- Seats four valves and links them to shared air galleries and their tubes.
- Datum: mounting plane z=0; front face y=3. Pairs are y × z, mm.
- Valves, pitch 10.6, soles at z=42.8 on 0.8 gaskets: slots 6.6 (x) × 3.6 (y) at y=33, 39.5, 46, 52.5, 59 (ports 5, 4, 1, 2, 3); M2 screws at y=12, 70; pilot feed 1.4 wide at y=72.2, 3.1 left of each valve's middle; pilot exhausts at y=82, 96.5; 6.4 square plug at y=89.25.
- Front: 8 mm cartridges, 17 deep, z=30 (port 4) and z=12.2 (port 2); a staple of 1.2 wire, put in from above at y=6, locks each pair.
- Both ends, similar bases: supply within 21.5–48.5 × 16.5–26.5; exhausts 22–35.5 × 33.5–39.5, 56.5–65.5 × 28–39.5; pilot air within 56.5–73.5 × 22–36.5; pilot exhausts 76–83.5 × 26–39.5, 95–103.5 × 34.5–39.5; M4 rods at (29, 24.5), (99.5, 29.5), (68, 7); 4 mm locating pips at (24, 5.6), (102.5, 6.6); 1.2 gaskets, let into each base's right face.
- Dry board, 26 wide, underside z=16.4.
- 7 bar, proof 21. Yearly: 20,000.

Four places at 10.6 mm make a 42.4 mm long block, injection moulded in PA6-GF30.

The galleries are cored from both ends and meet in the middle. Each core is then 21.2 mm long, and 0.5° of draft costs under 0.2 mm a side.

The working passages pass above and below the supply gallery: port 4's at z 28 to 32, port 2's at z 11 to 15. Both leave 1.5 mm of wall. Over a passage 6.4 mm wide, 7 bar bends that wall to about 0.7 × 6.4² / (2 × 1.5²) = 6 MPa, and proof pressure to 19 MPa.

The gasket recess in the right face, 1.2 mm deep, starts at y=20.7, behind the ends of the cartridge bores at y=20. If it started level with them, only 0.25 mm of plastic would be left beside the fourth valve's port 4 bore, too little to hold air, and the pocket between that valve's bores would break into the recess. The step back leaves 0.7 mm of plastic at both places and 0.8 mm of gasket in front of the supply gallery. The gasket's designer is asked to put its front edge at y=20.7 too. The other bases take the same gasket, so their designers are asked for the same edge on their recesses, or supply air could push this narrow strip forward into the gap.

The supply gallery steps down round the tie rod that crosses its outline. The board slides into slots in a separate duct, and the next base shuts it in.

Pads 0.8 mm high at the valve screws stop each valve before it crushes its gasket. Pockets between the passages take out thick plastic.

CAD program (CadQuery, mm):

```python
"""Narrow base."""

import cadquery as cq

DRAFT = 0.5
DEPTH = 107
WEB = 1.2
VALVE_WEB = 0.8
BOARD = 1.6
BOARD_X = 1.1
PIP_D, PIP_L = 4, 3.8  # pips line each base up with the next before their connectors meet
PIP_SLOT = PIP_D + 0.8  # one pip of each pair has room along the line between the two
BASE_BOARD_Z = 16.4
NARROW = 10.6
FRONT, DECK, LEDGE = 3, 42, 43.5
SMALL = dict(tube=4, body=8, ring=7.6, groove=6.2, zs=(30, 12.2))  # ISO 14743 push-in ports
PORT_DEPTH = 17
STAPLE_Y = 6
STAPLE_WIRE = 1.2
PILOT_YS = (82, 96.5)
CONTACT_Y, SHROUD = sum(PILOT_YS) / 2, 3.2  # middle and half width of a valve's plug
EXHAUST_5 = [(22, 33.5), (35.5, 33.5), (35.5, 39.5), (22, 39.5)]
SUPPLY_1 = [(21.5, 16.5), (48.5, 16.5), (48.5, 26.5), (33.5, 26.5), (33.5, 20), (24.3, 20), (24.3, 26.5), (21.5, 26.5)]
EXHAUST_3 = [(56.5, 28), (65.5, 28), (65.5, 39.5), (56.5, 39.5)]
PILOT_AIR = [(56.5, 22), (73.5, 22), (73.5, 36.5), (68, 36.5), (68, 25.5), (56.5, 25.5)]
PILOT_EXHAUSTS = [(76, 26), (83.5, 26), (83.5, 39.5), (76, 39.5)], [(95, 34.5), (103.5, 34.5), (103.5, 39.5), (95, 39.5)]  # 82 and 84
DUCT = [(CONTACT_Y + s * u, z) for s in (1, -1) for u, z in [(12.1, 14), (12.1, 23.5), (3.7, 23.5), (3.7, 39.5)][::s]]  # dry: boards and plugs only
GALLERIES = [EXHAUST_5, SUPPLY_1, EXHAUST_3, PILOT_AIR, *PILOT_EXHAUSTS]
BOARD_HALF = 13
STACK_SEAL = [(20.7, 15), (50, 15), (50, 20.5), (74.5, 20.5), (74.5, 12.5), (105, 12.5), (105, 41), (55, 41), (55, 28), (37, 28), (37, 41), (20.7, 41)]  # starts behind the cartridge bores
RODS = [(29, 24.5), (99.5, 29.5), (68, 7)]
STACK_PIPS = [(24, 5.6), (102.5, 6.6)]
VALVE_Z = DECK + VALVE_WEB
CAP_Y = 9
MOUNT_YS = (12, 70)
PORT_PITCH, PORT_SLOT = 6.5, (6.6, 3.6)
PORT_YS = dict(zip((5, 4, 1, 2, 3), (33 + PORT_PITCH * k for k in range(5))))
PILOT_FEED = (-3.1, 72.2)
PLANES = {"X": "YZ", "Y": "XZ", "Z": "XY"}  # outlines across an axis are given in the other two coordinates


def rect(u0, u1, v0, v1, r=0):
    return poly([(u0, v0), (u1, v0), (u1, v1), (u0, v1)], r)


def poly(points, r=0):
    outline = cq.Sketch().face(cq.Wire.makePolygon(points, close=True))
    return outline.vertices().fillet(r).reset() if r else outline


def discs(d, *centres):
    return cq.Sketch().push(centres).circle(d / 2).reset()


def prisms(axis, a, b, *outlines, draft=0):
    """The outlines extruded along the axis from a to b, narrowing by the draft."""
    sign = -1 if axis == "Y" else 1
    origin = tuple(a if name == axis else 0 for name in "XYZ")
    return cq.Workplane(PLANES[axis], origin=origin).placeSketch(*outlines).extrude(sign * (b - a), taper=draft)


def core(axis, a, b, *outlines, draft=DRAFT):
    """A moulded pocket with its mouth at a and its floor at b"""
    return prisms(axis, a, b, *outlines, draft=draft)


def pips(base, face, places):
    base = base.union(prisms("X", face, face + PIP_L - 0.8, discs(PIP_D - 0.08, *places), draft=DRAFT))
    return base.union(prisms("X", face + PIP_L - 0.8, face + PIP_L, discs(PIP_D - 0.2, *places), draft=30))


def pip_slot(at):
    return cq.Sketch().push([at]).slot(PIP_SLOT - PIP_D, PIP_D).reset()


def valve_xs(places, pitch):
    return [(k + 0.5) * pitch for k in range(places)]


def gallery_windows():
    return [poly(g, 0.5) for g in GALLERIES]


def board_slot():
    return rect(CONTACT_Y - BOARD_HALF - 0.1, CONTACT_Y + BOARD_HALF + 0.1, BASE_BOARD_Z, BASE_BOARD_Z + BOARD + 0.15)


def joint_face(base, length, board_x):
    """A base's right face. Its board slides into the slots of the duct up to their end, and the next base shuts it in"""
    base = (
        base.cut(core("X", length, board_x - 0.1, poly(DUCT, 0.5)))
        .cut(core("X", length, board_x - 0.1, board_slot(), draft=0))
        .cut(core("X", length, length - WEB, poly(STACK_SEAL, 1), draft=0))
        .cut(core("Y", DEPTH, DEPTH - 2, rect(board_x + 1, length - 3, 10.5, 33, 1)))
    )
    return pips(base, length, STACK_PIPS)


def base_block(length):
    return prisms("X", 0, length, poly([(FRONT, 0), (DEPTH, 0), (DEPTH, DECK), (CAP_Y - 0.4, DECK), (CAP_Y - 0.5, LEDGE), (FRONT, LEDGE)]))


def leg_x(port):
    return (port["groove"] + STAPLE_WIRE) / 2 - 0.1  # the staple's legs spring against the groove


def port_seats(base, port, xs, length):
    """Bores for the cartridges, and the slots for the staple that locks each pair; those near a side face are open to it."""
    base = base.cut(core("Y", FRONT, FRONT + PORT_DEPTH, discs(port["body"], *[(x, z) for x in xs for z in port["zs"]])))
    inner, outer, groove = leg_x(port) - 0.8, leg_x(port) + 0.7, rect(STAPLE_Y - 0.7, STAPLE_Y + 0.7, 2, LEDGE - 1.3)
    base = base.cut(core("X", length, xs[-1] + inner, groove))
    for x in xs:
        if x < NARROW:
            base = base.cut(core("X", 0, x - inner, groove))
        else:
            for face in (0, LEDGE):
                base = base.cut(core("Z", face, LEDGE / 2, rect(x - inner - 5, x - inner, STAPLE_Y - 0.8, STAPLE_Y + 1.8)))
    return base.cut(core("Z", LEDGE, LEDGE - 1.5, *[rect(x - outer, x + outer, STAPLE_Y - 0.7, STAPLE_Y + 0.7) for x in xs], draft=0))


def valve_slots(xs, *ports):
    u, v = (size / 2 for size in PORT_SLOT)
    return [rect(x - u, x + u, PORT_YS[p] - v, PORT_YS[p] + v, 0.8) for x in xs for p in ports]


def plug_outline(half, x=0):
    return rect(x - half, x + half, CONTACT_Y - half, CONTACT_Y + half, 0.3)


def squeeze_limits(places):
    """The pads that a valve is screwed down on, each with a flat toward the front"""
    return discs(4.6, *places).push([(x, y - 0.9 - 1) for x, y in places]).rect(6, 2, mode="s").reset()


places = 4
pitch = NARROW
port = SMALL
notch = 2.6

length, xs = places * pitch, valve_xs(places, pitch)
mounts = [(x, y) for x in xs for y in MOUNT_YS]
base = (
    base_block(length)
    .union(prisms("Z", DECK, VALVE_Z, squeeze_limits(mounts)))
    .cut(core("Z", VALVE_Z, VALVE_Z - 5, discs(3, *mounts), draft=0))
)
savers = [rect(28, 64, 2.2, 9, 1), rect(56.5, 73, 12.5, 19.5, 1), rect(72, 98.5, 2.2, 11, 1)]
for face in (0, length):
    base = base.cut(core("X", face, length / 2, *gallery_windows(), *savers, discs(4.6, *RODS)))
base = joint_face(base, length, BOARD_X)
base = base.cut(core("X", 0, BOARD_X, poly(DUCT, 0.5), draft=0))
base = base.cut(core("X", 0, length - 2, pip_slot(STACK_PIPS[0]), discs(PIP_D, STACK_PIPS[1])))
base = port_seats(base, port, xs, length)
for ports, floor in (((5, 3), 38), ((1,), 25), ((4,), 28), ((2,), 11)):
    base = base.cut(core("Z", DECK, floor, *valve_slots(xs, *ports)))
for p, z in ((4, 30), (2, 13)):  # working passages
    base = base.cut(core("Y", FRONT + PORT_DEPTH, PORT_YS[p], *[rect(x - 3.2, x + 3.2, z - 2, z + 2, 1.9) for x in xs]))
base = (
    base.cut(core("Z", DECK, 35.5, discs(1.6, *[(x + PILOT_FEED[0], PILOT_FEED[1]) for x in xs])))
    .cut(core("Z", DECK, 39, *[plug_outline(SHROUD + 0.1, x) for x in xs], discs(1.2, *[(x, y) for x in xs for y in PILOT_YS])))
    .cut(core("Z", DECK, 36.5, *[rect(x - pitch / 2 + 1.3, x + pitch / 2 - 1.3, 15.8, 19.5, 1) for x in xs]))
    .cut(core("Z", DECK, 34.8, *[rect((k - 0.5) * pitch + 3, (k + 0.5) * pitch - 3, 9, 14.3, 1) for k in range(places + 1)]))
    .cut(core("Z", 0, 6.5, *[rect(x - pitch / 2 + 1.3, x + pitch / 2 - 1.3, 9, 20, 1) for x in xs]))
    .cut(core("Y", FRONT, FRONT + 5, discs(2.4, *[(x, 38.8) for x in xs])))  # seats for a label holder
    .cut(core("Y", FRONT, FRONT + 4.5, *[rect(x - notch / 2, x + notch / 2, -1, 4, 0.5) for x in xs]))
    .cut(core("Y", FRONT, FRONT + PORT_DEPTH, *[rect(x - 4.3, x + 4.3, 17.6, 24.6, 1) for x in xs]))
    .cut(core("Y", FRONT, FRONT + 0.5, discs(port["body"] + 0.4, *[(x, z) for x in xs for z in port["zs"]]), draft=0))  # lead-in
)

result = base
```
